- Takes 0.9 W from a processor and gives it to the still air inside a closed robot.
- Datum: the middle of the processor's top face, which is 10 × 10 mm; x across, y back.
- A soft thermal pad, 10 × 10 × 1.5 mm, lies on it and should be squeezed by about a fifth.
- Two plastic bosses for 2 mm screws stand at x ±27.5, y 0, with their tops 1.2 mm above the datum.
- The circuit board ends at x ±23.5.
- Tall upright plugs are centred 12.3 and 12.8 mm in front of the datum, and an antenna plug 13 mm behind it.
- It carries no load but the pad's pressure.
- One in each robot, 60,000 a year.

Still air carries little heat from a face of 100 mm², so the part has to offer much more area and stay nearly even in temperature. A flat aluminium plate, 1 mm thick, has about 1,030 mm² on each side, ten times the processor's top.

Half the heat, 0.45 W, flows each way through a section of 20 × 1 mm. At 138 W/mK that is a gradient of 0.16 K per mm, so the ends are only a degree or two cooler than the middle. Thicker sheet would gain almost nothing.

The main field is 44 × 20 mm and stays between the plugs in front and behind. Two ears, 7 mm wide, reach past the board's edge to the bosses, with 2.3 mm holes for the screws. The plate lies flat on the bosses, and their height squeezes the pad from 1.5 to 1.2 mm. With no bends, one compound die blanks and pierces it in a stroke.

The model, in FreeCAD:

```python
"""Heat spreader. The origin is the middle of its underside, 1.2 above the middle of the processor's top face."""

import math

import FreeCAD as App
import Part
from FreeCAD import Vector

SIDES = (1, -1)  # left, right
CLEAR = 2.3
both = lambda *spots: tuple((s * x, *rest) for x, *rest in spots for s in SIDES)
CHIP_Y = 3  # the processor's y in the robot; the plate is drawn about y 0, and its holes take only x from SPREADER_SCREWS
SPREADER_T = 1
SPREADER_SCREWS = both((27.5, CHIP_Y))
SPREADER_OUTLINE = [(s * x, s * y, r) for s in SIDES for x, y, r in ((22, -10, 2), (24.5, -3.5, 1), (31, -3.5, 2), (31, 3.5, 2), (24.5, 3.5, 1), (22, 10, 2))]


def rounded(corners):
    """An outline through corners (x, y, radius)."""
    points = [Vector(x, y, 0) for x, y, _ in corners]
    arcs = []
    for i, (_, _, radius) in enumerate(corners):
        corner = points[i]
        back = (points[i - 1] - corner).normalize()
        ahead = (points[(i + 1) % len(points)] - corner).normalize()
        half = back.getAngle(ahead) / 2
        reach = radius / math.tan(half)
        middle = (back + ahead).normalize() * (radius / math.sin(half) - radius)
        arcs.append((corner + back * reach, corner + middle, corner + ahead * reach))
    edges = []
    for i, arc in enumerate(arcs):
        edges.append(Part.Arc(*arc).toShape())
        edges.append(Part.LineSegment(arc[2], arcs[(i + 1) % len(arcs)][0]).toShape())
    return Part.Face(Part.Wire(edges))


spreader = rounded(SPREADER_OUTLINE).extrude(Vector(0, 0, SPREADER_T))
for x, _ in SPREADER_SCREWS:
    spreader = spreader.cut(Part.makeCylinder(CLEAR / 2, SPREADER_T + 2, Vector(x, 0, -1)))

result = spreader
Part.show(result)
```
